- Front bumper of a 68 kg indoor robot. It passes any touch on to two soft safety strips, and moves back up to 9 mm with them.
- Datum: floor level, midway between the drive wheels; y to the rear.
- The strips' outer faces lie at y = -212 and curve 37 degrees round both corners at 102 mm radius about x = ±113, y = -110. They cover heights of 22 to 42 and 68 to 88 mm.
- The skirt behind is 406 mm wide at its foot.
- Two mounts with 18 mm round feet bear on the inside at x = ±70, 54 mm up.
- A 10 mm round sonar looks out at x = 0, 56 mm up.
- Contact comes at 0.1 m/s.
- 8 mm sills must pass beneath; nothing may lie over 300 mm from the datum in plan.
- 120 a year.

The bumper must follow the strips closely, since any slack delays the switch. It curves in one direction only, so a flat ABS blank can be routed and bent hot over a simple form. That avoids a mould for 120 pieces. The blank must not be laser-cut: ABS melts at the edge and gives off hydrogen cyanide.

The sheet is 3 mm thick. Its inside lies at y = -212, and its 90 mm bends follow the strips' curved ends to within 0.7 mm. The height runs from 16 to 92 mm, which covers both strips with 4 to 6 mm over and leaves 8 mm above a sill.

The arms reach back to y = -110, 4 mm outside the skirt's foot, so the bumper can shift sideways a little. Their ends are rounded at 14 mm. The farthest corner is 262 mm from the datum. The only hole is 10.2 mm, for the sonar; the mounts are bonded to the inside, so no screw shows in front.

The part in CadQuery (millimetres):

```python
"""Bumper. The solid's z = 0 is its lower edge, 16 mm above the floor; names that end in _Z count from the floor."""

import cadquery as cq

SKIRT_X = 203
SKIRT_R = 90
BUMPER_T, BUMPER_X, BUMPER_FRONT, BUMPER_END, BUMPER_Z, BUMPER_H, BUMPER_END_R = 3, 210, -215, -110, 16, 76, 14
FRONT_SONAR_Z = 56
TRANSDUCER_D = 10


def block(inset):
    """A block with round front corners, inset from the bumper's outer face."""
    return (
        cq.Workplane("XY", origin=(0, BUMPER_FRONT + inset, 0))
        .box(2 * (BUMPER_X - inset), BUMPER_END - BUMPER_FRONT - inset, BUMPER_H, centered=(True, False, False))
        .edges("|Z and <Y")
        .fillet(SKIRT_R + BUMPER_T - inset)
    )


def make_bumper():
    side = (
        cq.Workplane("YZ")
        .center(BUMPER_END - SKIRT_R, BUMPER_H / 2)
        .rect(2 * SKIRT_R, BUMPER_H)
        .extrude(SKIRT_X + SKIRT_R, both=True)
        .edges("|X")
        .fillet(BUMPER_END_R)
    )
    sonar_hole = (
        cq.Workplane("XZ", origin=(0, BUMPER_FRONT, FRONT_SONAR_Z - BUMPER_Z))
        .circle((TRANSDUCER_D + 0.2) / 2)
        .extrude(BUMPER_T, both=True)
    )
    return block(0).cut(block(BUMPER_T)).intersect(side).cut(sonar_hole)


result = make_bumper()
```
